Lower left outer panel of a coffee kiosk on castors. It hides tanks and wiring, takes knocks from bags and trolleys, and is removed for repairs by one or two people. 200 a year.

Positions are from the kiosk's front plane and the floor:
- The front skin, 1.5 mm thick, wraps round the corner and ends 150 mm back. The panel continues it, flush on the outside, on the same posts.
- Steel posts, 40 mm wide, are centred 150, 490, 830 and 1,410 mm back. On the first only the rear half is free. They start 140 mm up, and their holes are drilled to suit the panel. Rails of the same tube lie flush with them, at 100 to 140 mm and at 1,086 to 1,126 mm.
- The rear doors close behind the last post, at 1,430 mm.
- The worktop's underside is at 1,126 mm. The skirt line of front and sides is 75 mm; the rear doors end at 83 mm.
- An earth lead with an M4 lug arrives inside, 1,200 mm back and 230 mm up.

Being flush with a 1.5 mm skin on shared posts settles the thickness, so this is a flat sheet of DC01, 1,279 x 1,051 mm. It is cut by laser, brushed and powder coated. At 15.8 kg one person can hold it, and it needs no folds, because the posts back it at most 580 mm apart, and the rails back it along the top and 25 mm above its lower edge.

Twelve 4.2 mm tapping screws hold it, three to a post, at 205, 605 and 1,005 mm. Their 4.8 mm holes leave a little play. In the front row they sit 160 mm back, on the free half of the corner post, and a 1 mm gap separates the panel from the front skin.

The corners are rounded to 2 mm and the outline is broken by 0.3 mm on both faces, for the hands that lift it off. A 4 mm hole takes a pressed-in earth stud, masked when the panel is coated.

CAD program (build123d, mm):

```python
"""Left side, drawn lying flat: x runs back from the kiosk's front plane, y up from the floor, and z inward from the outer face."""

import math
from collections import Counter
from build123d import *

SHEET, TOP_SHEET = 1.5, 2
EDGE_BREAK, COVERED_D = 0.3, 30  # the outer skins' cut edges are broken; holes up to this size lie under a head or flange
SKIRT_Z, WAIST_Z = 75, 1126
TUBE = 40
CORNER_Y, CELL_Y, WALL_Y, REAR_Y = 150, 490, 830, 1410  # the four pairs of posts
CELL_FRONT = CELL_Y - TUBE / 2
FRAME_BACK = REAR_Y + TUBE / 2
LOW_SCREWS = (205, 605, 1005)
SEAM_SCREW = 10
CLEAR = 4.8
HINGE_D = 12
HINGE_L = 40
CELL_DOOR_Y = (CELL_FRONT + 2, 814)
CELL_HINGE_Y = CELL_DOOR_Y[1] + 4
BIN_DOOR_Y, BIN_DOOR_Z = (CELL_Y + 11, CELL_DOOR_Y[1]), (160, 660)  # the waste bin's door in the right side
BIN_HINGES_Z = (290, 520)
NETWORK = (1180, 320)
STOP_Y, STOP_Z, RESET_Y = 1280, 960, 1200  # stop button and reset key in the right side panel
SIDE_EARTH = (1200, 230)


def outline(points, plane=Plane.XY):
    """A closed outline; a third number rounds that corner."""
    corners = [p[:2] for p in points]
    if sum(a[0] * b[1] - a[1] * b[0] for a, b in zip(corners, corners[1:] + corners[:1])) < 0:
        corners.reverse()
    with BuildSketch(plane) as sketch:
        Polygon(*corners, align=None)
        for x, y, radius in (p for p in points if len(p) > 2):
            fillet(sketch.vertices().sort_by_distance((x, y, 0))[0], radius)
    return sketch.sketch


def break_edges(skin, size, covered=COVERED_D):
    """Chamfers the open skin's outline and openings on both faces; with no size it stays as cut."""
    broad = [face for face in skin.faces() if face.area > face.outer_wire().length * TOP_SHEET / 2]
    borders = Counter(edge for face in broad for wire in face.wires() if round(wire.length / math.pi) > covered for edge in wire.edges())
    if size:
        chamfer([edge for edge, faces in borders.items() if faces == 1], size)


def holes(diameter, *points):
    """Round holes in the open sketch."""
    with Locations(*points):
        Circle(diameter / 2, mode=Mode.SUBTRACT)


def hinge_notches(heights):
    """Room in a side panel round a door's hinges, in the open sketch."""
    with Locations(*[(CELL_HINGE_Y, z) for z in heights]):
        RectangleRounded(HINGE_D + 6, 2 * HINGE_L + 50, 3, mode=Mode.SUBTRACT)


LOWER_SIDE_SCREWS = [(y, z) for y in (CORNER_Y + SEAM_SCREW, CELL_Y, WALL_Y, REAR_Y) for z in LOW_SCREWS]
edge = EDGE_BREAK
right = False
edge = edge

(front, back), (low, high) = BIN_DOOR_Y, BIN_DOOR_Z
with BuildPart() as part:
    with BuildSketch():
        add(outline([(CORNER_Y + 1, SKIRT_Z, 2), (FRAME_BACK, SKIRT_Z, 2), (FRAME_BACK, WAIST_Z, 2), (CORNER_Y + 1, WAIST_Z, 2)]))
        holes(CLEAR, *LOWER_SIDE_SCREWS)
        holes(4, SIDE_EARTH)
        if right:
            holes(22.3, (STOP_Y, STOP_Z), (RESET_Y, STOP_Z), NETWORK)
            with Locations(((front + back) / 2, (low + high) / 2)):
                RectangleRounded(back - front + 4, high - low + 4, 4, mode=Mode.SUBTRACT)  # the bin door lies flush in it
            hinge_notches(BIN_HINGES_Z)
    extrude(amount=SHEET)
    break_edges(part, edge)

result = part.part
```
